- Holds a toy robot's solar panel and head, and tilts on the end of its tail. 200,000 a year.
- Datum: the head's pivot; coordinates (back, up) in mm.
- Panel: 30 wide, 25 long, 2.2 thick. The middle of its back is at (−26.8, −10.8), rising 16.5° toward the head. It sits on two foam strips, 5 x 16 x 1, centred 11.2 to each side. Two 0.6 leads leave its back near the middle and run down into the tail.
- Head: 23.2 wide, with 2.4 pins reaching 14.7 to each side. It turns right over, sweeping a radius of 15.8.
- Two rails hold the pins down from above. Each has a ribbed tab 2.3 thick, 2.6 over its ribs, 15.1 from the middle, from −12.9 to −4.7 back, reaching down to −7.6. Each also has a skirt 1.2 thick, which starts 18.5 from the middle and hangs outside the tray's wall. Its lower edge runs through (−38.4, −11.3), (−32.6, −15.2), (−17.1, −10.4), (−14.6, −7.4), (4.4, −7.4) and (5.6, −13.2).
- Tail link: 9.8 wide, clip seat 3.01, turning at (−14.2, −13). It snaps on with up to 23 N.

The panel needs a shallow well and the head needs two arms, so the tray is a fork-shaped ABS moulding, 46.5 mm long and 41.2 mm wide, with walls of about 1.6 mm, except round the tab slots, where they are 2.1 to 2.7 mm, and below the rails' skirts. Solid sides below the skirts would be 3 to 3.9 mm thick, so they would take at least (3 / 1.6)² = 3.5 times as long to cool and be likely to sink. A groove about 1 mm wide and up to 8 mm deep therefore cores each side from below, and ends about 1.6 mm under the skirt's ledge. This leaves walls of 1 to 1.8 mm beside it.

Two hollow oval ribs rise from the well. Their tops are cut parallel to the panel, 1 mm below its back, to suit the foam.

The arms leave about 0.2 mm beside the head, and the wall ahead stands 16.2 mm from the pivot, outside the head's sweep. A rib under each pin carries it with 0.1 mm of play. Slots 2.4 mm wide take the rails' tabs and crush their ribs.

The tail clips to a 3.1 mm bar between cheeks 10.1 mm apart. Snapping it on gives 23 x 10.1 / 8 = 29 N mm, or 10 MPa. The opening round the bar also lets the leads through.

The parting follows the underside and runs through the bar, so no slide is needed.

The model, in CadQuery:

```python
"""Tray."""

import math
import cadquery as cq

DRAFT, LEAST_DRAFT = 1.0, 0.6
WALL = 1.7
LEAD = 0.3  # lead-in chamfer
PLAY = 0.2  # running fit, on the diameter
END_PLAY = 0.15
ROOT = 0.5  # a feature or a cut starts this far inside its neighbour
FAR = 30  # a cut that runs out of the piece ends here
BAR_D = 3.1  # clip bars and pegs
TAIL_W = 9.8
TAIL_GATE = TAIL_W / 2 + END_PLAY  # half the gap in which a link turns
TRAY_NOSE, TRAY_REAR_WALL, TRAY_END = -41.3, -16.2, 5.2
TRAY_HALF, TRAY_NOSE_HALF, TRAY_ARM_IN, RAIL_SKIRT = 19.7, 20.6, 11.8, 1.2
TRAY_PLAN = [(TRAY_NOSE_HALF, TRAY_NOSE), (TRAY_NOSE_HALF, -30), (19.9, -26), (19.9, TRAY_END)]
TRAY_NOSE_R, TRAY_BEND_R = 1, 10
TRAY_WALL, TRAY_WELL_FROM, TRAY_WELL_R = 1.6, -39.5, 0.8
TRAY_WELL = [(TRAY_NOSE, -13.4), (-30.6, -18.5), (-23.6, -19.9), (-18.8, -13.3), (-14.6, -9.9), (-14.4, 1), (TRAY_NOSE, 1)]
TRAY_UNDER = [(-41.3, -15), (-31, -20.3), (-22.8, -21.8), (-17.5, -14.5), (-11.5, -9.8), (-4.7, -10), (-1, -14.2), (5.2, -14.2)]
TRAY_TOP = [(5.2, -2.6), (-6, -2.8), (-16.5, -4.5), (-29, -8.2), (-38.6, -12.2), (-39.2, -11.4), (-41.3, -11.6)]
RAIL_EDGE = [(-38.4, -11.3), (-32.6, -15.2), (-17.1, -10.4), (-14.6, -7.4), (4.4, -7.4), (5.6, -13.2)]
RAIL_SLOT = (-11.8, -5.8)
RAIL_SLOT_X = 15.1
RAIL_SLOT_W = 2.4
HEAD_PIN_D = 2.4
HEAD_PIN_END = 14.7
TRAY_SKIRT = TRAY_HALF - RAIL_SKIRT - 0.05
TRAY_ARM_HOLLOW, TRAY_RECESS_Z = (-2, 3.6), -8
TRAY_BAR_AT, TRAY_GATE_FROM, TRAY_CHEEK_T = (-14.2, -13), -25, 1.7
TRAY_CHEEK, TRAY_CHEEK_R = [(-19.8, -15.4), (-11.8, -15.4), (-11.8, -10.6), (-16.8, -10.6)], 2.2
TRAY_GROOVE_X, TRAY_GROOVE_Y, TRAY_GROOVE_W = 18.3, (-39, 2.9), 1.1  # the width is that of its mouth
TRAY_GROOVE_ROOF = [(TRAY_NOSE, -13), (-38.2, -13.6), (-33, -17), (-16.2, -11.9), (-13.8, -9.1), (TRAY_END, -9.1)]  # about a wall under the skirt's ledge
PANEL_AT = (-26.8, -10.8)
PANEL_SLOPE = 16.5
FOAM = (5, 16, 1)
FOAM_X = 11.2
FOAM_RIB_Y, FOAM_RIB_W, FOAM_RIB_T = (-32.8, -22.3), 5.6, 1.3


def taper(height, draft=DRAFT):
    return abs(height) * math.tan(math.radians(draft))


def pad(x, y, z, draft=DRAFT, inset=0):
    """A drafted block that narrows from z[0] to z[1]."""
    width, depth = abs(x[1] - x[0]) - 2 * inset, abs(y[1] - y[0]) - 2 * inset
    slim = 2 * taper(z[1] - z[0], draft)
    return (
        cq.Workplane("XY", origin=(sum(x) / 2, sum(y) / 2, z[0]))
        .rect(width, depth)
        .workplane(offset=z[1] - z[0])
        .rect(width - slim, depth - slim)
        .loft(ruled=True)
    )


def slot(x, y, width, z, inset=0):
    """A drafted slot along y, between the centres of its ends, that narrows from z[0] to z[1]."""
    length, width = y[1] - y[0] + width - 2 * inset, width - 2 * inset
    slim = 2 * taper(z[1] - z[0], LEAST_DRAFT)
    return (
        cq.Workplane("XY", origin=(x, sum(y) / 2, z[0]))
        .slot2D(length, width, 90)
        .workplane(offset=z[1] - z[0])
        .slot2D(length - slim, width - slim, 90)
        .loft(ruled=True)
    )


def across(points):
    """A side outline (y, z), extruded along x."""
    return cq.Workplane("YZ").polyline(points).close().extrude(FAR, both=True)


def tray_plan(inset):
    """The tray's outline, moved inward by inset."""
    (x0, y0), (x1, y1), (x2, y2), (x3, y3) = TRAY_PLAN
    shift = inset * math.tan(math.atan2(x1 - x2, y2 - y1) / 2)
    half = [(x0 - inset, y0 + inset), (x1 - inset, y1 - shift), (x2 - inset, y2 - shift), (x3 - inset, y3 - inset)]
    points = half + [(-x, y) for x, y in reversed(half)]
    return (
        cq.Sketch()
        .polygon([*points, points[0]])
        .vertices(">>Y[2]").fillet(TRAY_BEND_R + inset).reset()
        .vertices(">>Y[1]").fillet(TRAY_BEND_R - inset).reset()
        .vertices("<Y").fillet(TRAY_NOSE_R - inset).reset()
    )


def well_plan(inset):
    """The well's outline about its centre, moved inward by inset."""
    return (
        cq.Sketch()
        .rect(2 * (TRAY_SKIRT - TRAY_WALL - inset), -TRAY_WELL_FROM - 2 * inset)
        .vertices().fillet(TRAY_WELL_R - inset).reset()
    )


low, top = min(z for _, z in TRAY_UNDER), TRAY_TOP[0][1]
front, rear = TRAY_NOSE - 1, TRAY_END + 1
under = [(front, TRAY_UNDER[0][1]), *TRAY_UNDER[:-1], (rear, TRAY_UNDER[-1][1])]
upper = [(rear, top), *TRAY_TOP[1:-1], (front, TRAY_TOP[-1][1])]
ledge = [(RAIL_EDGE[0][0] - END_PLAY, 0), *[(y - END_PLAY * (y < RAIL_EDGE[2][0]), z - 0.1) for y, z in RAIL_EDGE[:-1]], (TRAY_END + LEAD, RAIL_EDGE[-1][1]), (rear, 0)]

# two oval ribs carry the foam strips
slope = math.radians(PANEL_SLOPE)
above_ribs = (
    cq.Workplane(cq.Plane((0, *PANEL_AT), (1, 0, 0), (0, -math.sin(slope), math.cos(slope))))
    .workplane(offset=-FOAM[2])
    .rect(2 * FAR, 2 * FAR)
    .extrude(FAR)
)
rib = (
    slot(FOAM_X, FOAM_RIB_Y, FOAM_RIB_W, (low, top))
    .cut(slot(FOAM_X, FOAM_RIB_Y, FOAM_RIB_W, (top, low), inset=FOAM_RIB_T))
    .cut(above_ribs)
)

well = (
    cq.Workplane("XY")
    .placeSketch(well_plan(0), well_plan(taper(low, LEAST_DRAFT)).moved(cq.Location((0, 0, low))))
    .loft(ruled=True)
    .translate((0, TRAY_WELL_FROM / 2, 0))
    .intersect(across(TRAY_WELL))
    .cut(rib)
    .cut(rib.mirror("YZ"))
)

# grooves core the sides from below, under the rails' skirts
groove = slot(TRAY_GROOVE_X, TRAY_GROOVE_Y, TRAY_GROOVE_W, (low - PLAY, top)).cut(
    across([*TRAY_GROOVE_ROOF, (TRAY_END, 0), (TRAY_NOSE, 0)])
)

# the rail's skirt lies on this ledge, against a wall that leans outward toward its foot
foot = TRAY_SKIRT + taper(low, LEAST_DRAFT)
core = (
    cq.Workplane("XZ")
    .polyline([(-TRAY_SKIRT, 0), (-foot, low), (foot, low), (TRAY_SKIRT, 0)])
    .close()
    .extrude(2 * FAR, both=True)
)

tray = (
    cq.Workplane("XY")
    .placeSketch(tray_plan(0).moved(cq.Location((0, 0, low - PLAY))), tray_plan(taper(low - PLAY, LEAST_DRAFT)))
    .loft(ruled=True)
    .intersect(across(under + upper))
    .cut(across(ledge).cut(core))
    .cut(well)
    .cut(groove)
    .cut(groove.mirror("YZ"))
    .cut(pad((-TRAY_ARM_IN, TRAY_ARM_IN), (TRAY_REAR_WALL, FAR), (0, low), LEAST_DRAFT, inset=-0.1))
)

cheek = (
    cq.Workplane("YZ", origin=(TAIL_GATE, 0, 0))
    .polyline(TRAY_CHEEK)
    .close()
    .extrude(TRAY_CHEEK_T)
    .edges("|X and >Y")
    .fillet(TRAY_CHEEK_R)
)
tray = tray.union(cheek).union(cheek.mirror("YZ"))

for way in (1, -1):
    recess_x = (way * (TRAY_ARM_IN - 1), way * (TRAY_SKIRT - TRAY_WALL))
    hollow_x = (way * (TRAY_ARM_IN + TRAY_WALL), way * (TRAY_SKIRT - WALL))
    pin_rest = (
        cq.Workplane("XY", origin=(way * (HEAD_PIN_END + TRAY_ARM_IN + PLAY) / 2, 0, top - ROOT))
        .rect(HEAD_PIN_END - TRAY_ARM_IN - PLAY, HEAD_PIN_D - PLAY)
        .extrude(-(HEAD_PIN_D + PLAY) / 2 - (top - ROOT))
    )
    tray = (
        tray.cut(slot(way * RAIL_SLOT_X, RAIL_SLOT, RAIL_SLOT_W, (top, low)))
        .cut(pad(recess_x, (TRAY_ARM_HOLLOW[0] - 1, TRAY_END + 1), (TRAY_UNDER[-1][1] - ROOT, TRAY_RECESS_Z)))  # under the end of a tray arm
        .cut(pad(hollow_x, TRAY_ARM_HOLLOW, (TRAY_RECESS_Z, top - WALL)))
        .union(pin_rest)  # under the head's pin
    )

gate = (
    cq.Workplane("XY", origin=(0, TRAY_GATE_FROM / 2, low - 1))
    .rect(2 * TAIL_GATE, -TRAY_GATE_FROM)
    .extrude(1 - low)
)
# a clip bar along x, across the gap
bar = cq.Workplane("YZ", origin=(0, *TRAY_BAR_AT)).circle(BAR_D / 2).extrude(TAIL_GATE + ROOT, both=True)

result = tray.cut(gate).union(bar)
```
